On a folding drone propeller, two blades swing on posts that stand 28 mm to each side of the shaft. This part joins the tops of the posts and closes the stack on each. The posts are 6.3 mm across with M4 threads. Round each lies a wave spring, 7.4 mm inside and 9.6 outside, that pushes up with about 35 N.

At 4,700 rpm each blade pulls its post outward with about 600 N. The propeller is balanced on the bench and then fitted whole, so four countersunk M3 screws, with heads 6.72 mm across, must pass through from above. They sit on a 15 mm circle, two of them in line with the posts. It works outdoors; make 360 a year.

A flat strap does all of this, so it is laser cut from 3 mm 7075 sheet and needs no machining.

It is 68 mm long and 12 mm wide with round ends, which covers the 9.6 mm springs with about a millimetre to spare all round. Two 4.5 mm holes take the M4 screws into the posts.

Four 7.2 mm openings let the hub screws' heads through with 0.24 mm all round. Two are full holes in line with the posts. The other two break through the long edges as notches, which keeps the strap narrow.

The weakest section runs beside a full hole, where two ligaments of 2.4 x 3 mm remain. If the strap took the whole 600 N pull, with no help from the posts' roots, the stress would be 600/14.4 = 42 MPa. That is low for 7075.

The part in build123d (millimetres):

```python
"""Propeller yoke."""

import math
from build123d import *

CLEAR = {2: 2.4, 2.5: 2.9, 3: 3.4, 4: 4.5, 6: 6.6}
PROP_PCD = 15
PIVOT_X = 28
YOKE, YOKE_WAY = (68, 12, 3), 7.2  # the hub's screws pass through the yoke
CUT = Mode.SUBTRACT


def polar(radius, angle, across=0):
    """The point at that radius and angle, moved sideways by across."""
    c, s = math.cos(math.radians(angle)), math.sin(math.radians(angle))
    return radius * c - across * s, radius * s + across * c


def circle_of(pcd, count=4, start=45):
    return [polar(pcd / 2, start + 360 * k / count) for k in range(count)]


PROP_BOLTS = circle_of(PROP_PCD, start=0)

with BuildPart() as yoke:
    with BuildSketch():
        SlotOverall(YOKE[0], YOKE[1])
        with Locations((-PIVOT_X, 0), (PIVOT_X, 0)):
            Circle(CLEAR[4] / 2, mode=CUT)
        with Locations(*PROP_BOLTS):
            Circle(YOKE_WAY / 2, mode=CUT)
    extrude(amount=YOKE[2])

result = yoke.part
```
